- Shows the controls where a changeover switch stands, by pressing one of three microswitches: mains, off or generator.
- Datum: the spindle's axis, and the face of the plate that carries the microswitches.
- The microswitches stand round the spindle at steps of 90 degrees. Their plungers, 3.2 mm across, lie 5.15 above the plate. Free tips stand 14.3 from the axis and must be pressed in by 1.7; the switch bodies begin at 17.1.
- Spindle: 15.96 diameter. A clutch key, 5 wide, 23 long and 10 high, passes crosswise through it and stands out on both sides. It slides along the spindle between heights 2.5 and 19.5, and must turn the cam wherever it is.
- In each position the pressed plunger stands square to the key's length.
- Along the spindle there is room from 1, where a bush's flange ends, to a gear at 14.
- It turns at 53 degrees a second. 300 a year.

The cam follows the spindle through the clutch key and only has to push small plungers. Mild steel is enough, zinc plated and milled from flat bar.

The plungers set the profile. A base radius of 14 passes the free tips with 0.3 to spare. The lobe rises to 16, which presses a plunger by 16 − 14.3 = 1.7 mm and still clears the switch bodies by 1.1. Straight flanks run from the base to a nose of 3 mm radius, so a plunger rides up without a step. The whole lobe spans about 64 degrees; with the switches 90 apart, it can't press two at once.

The key stands out of the spindle on both sides, so the reamed 16 bore has two opposite keyways, 5.1 wide and 24 across, broached in one pass. The lobe lies square to them. The cam is 12.9 long and fills the room from flange to gear with 0.1 of play. The key therefore stays in its keyways over its whole slide.

The two keyways are alike, so they also take the cam half a turn round, and it would then report mains as generator and generator as mains. The designer of the plate that carries the microswitches is therefore asked for a 4 mm dowel pin in it, 16.5 from the axis on the side opposite the off microswitch, standing 7 high. The base passes the pin with 0.5 to spare, and the lobe of a cam that is on rightly never comes there. The cam must be put on with the changeover switch at off and the lobe toward the off microswitch, whose plunger is held in meanwhile. Half a turn round, the lobe then lands on the pin, which it overlaps by 16 − 14.5 = 1.5 mm; the cam stays 6 mm too high, and the gear can't go home. At mains or generator the pin wouldn't keep a wrong cam off, and on the way to off its lobe would run into the pin and could break it. The signal for the position in which the switch stands must therefore be read before the spindle is turned, and all three signals must still be tried before the drive is closed.

CAD program (build123d, mm):

```python
"""Position cam. Its lobe presses the switches for mains, off and generator in turn. The clutch key never leaves the keyways, so the cam always turns with the spindle."""

from math import acos, cos, degrees, radians, sin
from build123d import *

BOTH = (-1, 1)
CUT = Mode.SUBTRACT
SPINDLE = 16
HUB = 14
CLUTCH_KEY = (23, 5, 10)
CLUTCH_WAY = CLUTCH_KEY[1] + 0.1
CAM_KEYWAY = CLUTCH_KEY[0] + 1, CLUTCH_WAY
CAM_BASE = 14
CAM_LOBE = 16  # lands on a pin of the plate if the cam is put on half a turn round at off
CAM_NOSE = 3


def polar(radius, angle):
    return radius * cos(radians(angle)), radius * sin(radians(angle))


def rounds(diameter, z, places=((0, 0),), mode=Mode.ADD, plane=Plane.XY):
    """Cylinders square to a plane, between two heights."""
    with Locations(*[plane.location * Pos(x, y, sum(z) / 2) for x, y in places]):
        Cylinder(diameter / 2, abs(z[1] - z[0]), mode=mode)


def holes(diameter, z, places=((0, 0),), plane=Plane.XY):
    rounds(diameter, z, places, CUT, plane)


def pad(size, z, places=((0, 0),), radius=0, taper=0, mode=Mode.ADD, plane=Plane.XY):
    """Rectangular pads or pockets, drawn at the first height and tapering toward the second."""
    with BuildSketch(plane.offset(z[0])) as outline:
        with Locations(*places):
            RectangleRounded(*size, radius) if radius else Rectangle(*size)
    extrude(outline.sketch, z[1] - z[0], taper=taper, mode=mode)


nose, flank = Vector(0, CAM_NOSE - CAM_LOBE), degrees(acos((CAM_BASE - CAM_NOSE) / (CAM_LOBE - CAM_NOSE)))
with BuildPart() as cam:
    with BuildSketch(Plane.XY.offset(1)):
        Circle(CAM_BASE)
        with Locations(nose):
            Circle(CAM_NOSE)
        Polygon(polar(CAM_BASE, -90 - flank), *[nose + polar(CAM_NOSE, -90 + s * flank) for s in BOTH], polar(CAM_BASE, flank - 90), align=None)
    extrude(amount=HUB - 1.1)
    holes(SPINDLE, (0, HUB))
    pad(CAM_KEYWAY, (0, HUB), mode=CUT)

result = cam.part
```
